Folding drone arm, 120,000 a year. The pivot axis is x = y = 0, the open arm runs along +x, and z = 0 is the floor of the slot that holds its root.

- Slot: ceiling at z = 10.8; behind the pivot it clears a 9.55 mm radius.
- Upper pivot: a 12 mm spigot, from the ceiling down to z = 8.7.
- The arm folds 120° toward −y. Open stop: a wall at x = −4.55, beyond y = 5. Folded stop: a face 9.3 mm from the arm's centreline, on its −y side.
- Motor: bell 19.4 mm across, three M1.6 holes on a 12 mm circle, centred at x = 58.5, seat at z = 13.9, leaning 3° outward. It needs cooling air and three wires inward.
- A cover closes the underside and carries the lower pivot and the leg. Its screws are at (15, 0) and (58.5, ±8.4), in bosses that end at z = 3.1. On the one at (15, 0) lies a 0.8 mm light board, with two wires of its own.
- Folded, the next arm's motor housing is centred 31.1 mm from this one's.
- Load: 20 N upward at x = 66.2.
- Dry, up to 35 °C.

The knock governs the section: 20 N at 66.2 mm is 1.3 N·m at the pivot. I use a channel 18.5 mm wide and 10.5 mm deep with 1 mm walls, open below for the wires and for the mould's core. Across the pivot bore its modulus falls to about 47 mm³, so it sees at most 20 x 66.2 / 47 = 28 MPa. ABS yields near 40 MPa, and it is cheap to injection mould.

The root has a 12.15 mm bore for the spigot. A square heel on the +y side meets the open stop, and the plain −y flank meets the folded one.

The motor pod is 26.4 mm across, which leaves 4.7 mm to the next pod when folded. Its cup is 20.2 mm in bore, 0.4 mm clear of the bell, and its floor leans 3°. Holes in that floor pass screws, air and the phase wires. Bosses inside take the cover's three screws.

The part in build123d (millimetres):

```python
"""Arm B, the mirror image of arm A. The slot's floor is at z = 39.5 here."""

import math
from functools import cache
from build123d import *

WALL = 1.0
FINE_DRAFT = 0.6
PLAY, LEAD_IN = 0.1, 0.3  # a side, between mouldings that nest
BOSS_D, PILOT_D, CLEAR_D = 3.6, 1.35, 1.9  # for thread-forming screws 1.7
PILOT_DEPTH = 5.6
RIB = 0.9
PCB = 0.8
HEEL = 4.5
SPIGOT_D = 12
SPIGOT_Z = 48.2
HINGE_PLAY = 0.15  # on the diameter
ARM_L, ARM_R, ARM_Z, ARM_EDGE = 58.5, 9.25, (39.7, 50.2), 0.5
POD_D, POD_Z, POD_BORE, POD_EDGE = 26.4, 57.4, 20.2, 0.7
MOTOR_Z, MOTOR_FLOOR, CANT = 53.4, 1.2, 3  # the seat leans outward, so that blades pulled flat by their spin still clear the roof
CUP_VENT_D = 4.4
CUP_VENT_AT = (7.3, 50)
ARM_VENT, ARM_VENT_U, ARM_VENT_N, ARM_VENT_PITCH = (3.2, 1), 33, 6.2, 6.4
COVER_SCREWS = ((15, 0), (ARM_L, 8.4), (ARM_L, -8.4))
COVER_SEAT_Z, COVER_HUB, BOSS_RIB_Z = 42.6, 0.7, (44, 47.6, 45.4)
BRACE_N = 5.2
BRACE_U = (43, 67)
BRACE_H = (1.4, 7)
PHASE_SLOT = (ARM_L - 8, 3.4, 5)  # u, length, width
BASE_PCD = 12
BEARING_D = 5
SUB = Mode.SUBTRACT


def tan(degrees):
    return math.tan(math.radians(degrees))


def polar(radius, degrees, about=(0, 0)):
    return about[0] + radius * math.cos(math.radians(degrees)), about[1] + radius * math.sin(math.radians(degrees))


def rect(x0, x1, y0, y1, radius=0):
    return [(x0, y0, radius), (x1, y0, radius), (x1, y1, radius), (x0, y1, radius)]


def centred(x, y, width, height, radius=0):
    return rect(x - width / 2, x + width / 2, y - height / 2, y + height / 2, radius)


def spoke(start, end, degrees, width, about=(0, 0)):
    """The corners of a rib that runs out from a point, between two radii."""
    return [polar(side * width / 2, degrees + 90, polar(r, degrees, about)) for r, side in ((start, -1), (end, -1), (end, 1), (start, 1))]


def level(axis, at):
    """The sketch plane across an axis: its coordinates are (x, y), (x, z) or (y, z)."""
    return {"z": Plane.XY.offset(at), "y": Plane.XZ.offset(-at), "x": Plane.YZ.offset(at)}[axis]


def outline(corners, at, axis="z", inset=0.0):
    """A closed outline through corners (a, b, radius), moved in by inset."""
    points = [Vector(*c[:2]) for c in corners]
    hand = math.copysign(1, sum(p.cross(q).Z for p, q in zip(points, points[1:] + points[:1])))
    bends = []
    for k, corner in enumerate(corners):
        u, v = (points[k] - points[k - 1]).normalized(), (points[(k + 1) % len(points)] - points[k]).normalized()
        turn = math.atan2(u.cross(v).Z, u.dot(v))
        left = Vector(-u.Y - v.Y, u.X + v.X).normalized()
        tip = points[k] + left * (hand * inset / math.cos(turn / 2))
        radius = max(corner[2] - inset * hand * math.copysign(1, turn), 0.2) if corner[2:] and corner[2] else 0
        reach = radius * abs(math.tan(turn / 2))
        bends.append((tip - u * reach, tip + left * math.copysign(radius / math.cos(turn / 2) - radius, turn), tip + v * reach))
    edges = []
    for bend, following in zip(bends, bends[1:] + bends[:1]):
        if (bend[2] - bend[0]).length > 1e-6:
            edges.append(Edge.make_three_point_arc(*bend))
        if (following[0] - bend[2]).length > 1e-6:
            edges.append(Edge.make_line(bend[2], following[0]))
    return level(axis, at) * Wire(edges)


def blend(*sections, ruled=True, mode=Mode.ADD):
    """Feature: a loft through outlines."""
    add(Solid.make_loft(list(sections), ruled), mode=mode)


def pad(corners, start, end, draft=0.0, axis="z", inset=0.0, mode=Mode.ADD):
    """Feature: an outline extruded from start to end, narrowing by the draft."""
    first = outline(corners, start, axis, inset)
    if draft:
        blend(first, outline(corners, end, axis, inset + abs(end - start) * tan(draft)), mode=mode)
    else:
        add(Solid.extrude(Face(first), level(axis, end).origin - level(axis, start).origin), mode=mode)


def posts(places, d, start, end, draft=0.0, axis="z", mode=Mode.ADD):
    """Feature: a round boss or hole at each place, d across at start and narrowing by the draft."""
    length, way = abs(end - start), level(axis, end).origin - level(axis, start).origin
    planes = [Plane(level(axis, start).from_local_coords(tuple(p[:2])), z_dir=way) for p in places]
    add([Solid.make_cone(d / 2, d / 2 - length * tan(draft), length, p) if draft else Solid.make_cylinder(d / 2, length, p) for p in planes], mode=mode)


def turned(profile, at=(0, 0), mode=Mode.ADD):
    """Feature: a profile (radius, z, corner radius) revolved about an upright axis."""
    add(Solid.revolve(Face(outline(profile, 0, "y")), 360, Axis.Z).moved(Location((*at, 0))), mode=mode)


def mirrored(shape, plane=Plane.YZ):
    """Feature: a shape's mirror image, as a piece of its own."""
    with BuildPart() as image:
        mirror(shape, about=plane)
    return image.part


ARM_PLAN = [(-ARM_R, -ARM_R, ARM_R), (ARM_L, -ARM_R), (ARM_L, ARM_R), (-ARM_R, ARM_R, ARM_R)]
POD = (ARM_L, 0)
MOTOR_SEAT = Pos(*POD, POD_Z - WALL) * Rot(0, CANT, 0) * Pos(0, 0, MOTOR_Z - POD_Z + WALL)  # the bell stays centred in the pod's mouth
MOTOR_SCREWS = [MOTOR_SEAT * Pos(*polar(BASE_PCD / 2, a), -MOTOR_FLOOR) for a in (0, 120, 240)]
COVER_TOP = ARM_Z[0] + WALL


@cache
def motor_cup(wall, floor):
    """The pod's cup down to its leaning seat, grown by a wall and a floor."""
    with BuildPart() as cup:
        posts([POD], POD_BORE + 2 * wall, MOTOR_Z - floor - 1, POD_Z, -FINE_DRAFT)
        split(bisect_by=Plane(MOTOR_SEAT).offset(-floor))
    return cup.part


@cache
def arm_room(inset):
    with BuildPart() as room:
        pad(ARM_PLAN, ARM_Z[0] - 0.5, ARM_Z[1] - inset, FINE_DRAFT, inset=inset)
        posts([POD], POD_D - 2 * inset, ARM_Z[0] - 0.5, POD_Z - 1.1 * inset, FINE_DRAFT)
        add(motor_cup(RIB * inset, MOTOR_FLOOR * inset), mode=SUB)  # the motor's cup hangs in the pod
    return room.part


@cache
def make_arm_a():
    """The front left and rear right arm; it folds toward +y."""
    with BuildPart() as arm:
        with BuildSketch(Plane.XY.offset(ARM_Z[0])):
            add(Face(outline(ARM_PLAN, 0)))
            with Locations((-HEEL, -ARM_R)):
                Rectangle(HEEL + 1, ARM_R, align=Align.MIN)  # the heel, which is the open stop
        extrude(amount=ARM_Z[1] - ARM_Z[0], taper=FINE_DRAFT)
        chamfer(arm.edges().group_by(Axis.Z)[-1].filter_by(lambda e: e.length > 2 * ARM_R + 1 or e.center().X < 0), ARM_EDGE)
        r = POD_D / 2
        top = r - (POD_Z - ARM_Z[0]) * tan(FINE_DRAFT)
        turned([(0, ARM_Z[0]), (r, ARM_Z[0]), (top, POD_Z, POD_EDGE), (0, POD_Z)], POD)
        add(arm_room(WALL), mode=SUB)
        posts(COVER_SCREWS[:1], BOSS_D, COVER_SEAT_Z + PCB, ARM_Z[1] - 0.5, -FINE_DRAFT)
        for end, z in zip((0.7 - ARM_R, ARM_R - 0.7), BOSS_RIB_Z):  # tie that boss to both sides; the wires pass under the shallow rib
            pad(rect(COVER_SCREWS[0][0] - RIB / 2, COVER_SCREWS[0][0] + RIB / 2, *sorted((0, end))), z, ARM_Z[1] - 0.5, -FINE_DRAFT)
        pad(rect(SPIGOT_D / 2 + 0.8, COVER_SCREWS[0][0], -RIB / 2, RIB / 2), BOSS_RIB_Z[2], ARM_Z[1] - 0.5, -FINE_DRAFT)  # and to the pivot's collar
        posts(COVER_SCREWS[1:], BOSS_D, COVER_SEAT_Z, MOTOR_Z - 0.5, -FINE_DRAFT)
        posts([(0, 0)], 2 * (ARM_R - 0.8), SPIGOT_Z, ARM_Z[1] - 0.8)  # collar round the upper pivot
        ribs = [centred(-ARM_R + 1.7, 0, 2.2, WALL), centred(0, ARM_R - 1.7, WALL, 2.2), centred(0, 1.7 - ARM_R, WALL, 2.2)]
        for rib in ribs:  # back the cover round the pivot, where a spring catch in the slot's floor presses it up
            pad(rib, COVER_TOP + COVER_HUB, ARM_Z[1] - 0.5, -FINE_DRAFT)
        for side in (1, -1):  # the leg and its braces bear on these
            pad(spoke(POD_BORE / 2 + 0.3, r - 0.7, side * 20, WALL, POD), COVER_TOP, POD_Z - 0.9, -FINE_DRAFT)
            pad(rect(BRACE_U[0] + 0.4, BRACE_U[0] + 0.4 + WALL, *sorted((side * (BRACE_N - RIB), side * (ARM_R - 0.7)))), COVER_TOP + BRACE_H[0], ARM_Z[1] - 0.5, -FINE_DRAFT)
        add(motor_cup(0, 0), mode=SUB)
        posts([(0, 0)], SPIGOT_D + HINGE_PLAY, SPIGOT_Z, ARM_Z[1], mode=SUB)
        posts([(0, 0)], SPIGOT_D + HINGE_PLAY, ARM_Z[1] - LEAD_IN, ARM_Z[1], -45, mode=SUB)
        posts(COVER_SCREWS, PILOT_D, COVER_SEAT_Z, COVER_SEAT_Z + PILOT_DEPTH, mode=SUB)
        through = MOTOR_Z - 2, MOTOR_Z + 1
        posts([tuple(place.position) for place in MOTOR_SCREWS], CLEAR_D + PLAY, *through, mode=SUB)
        posts([tuple(MOTOR_SEAT.position)], BEARING_D, *through, mode=SUB)
        posts([polar(CUP_VENT_AT[0], side * CUP_VENT_AT[1], POD) for side in (1, -1)], CUP_VENT_D, *through, mode=SUB)
        pad(centred(PHASE_SLOT[0], 0, *PHASE_SLOT[1:], 1), *through, mode=SUB)
        with BuildSketch(Plane.XY.offset(ARM_Z[1])):
            with Locations((ARM_VENT_U, 0)), GridLocations(ARM_VENT_PITCH, 2 * ARM_VENT_N, 3, 2):
                RectangleRounded(*ARM_VENT, 0.3)
        extrude(amount=-WALL, mode=SUB)
    return arm.part


@cache
def make_arm_b():
    return mirrored(make_arm_a(), Plane.XZ)


result = make_arm_b()
```
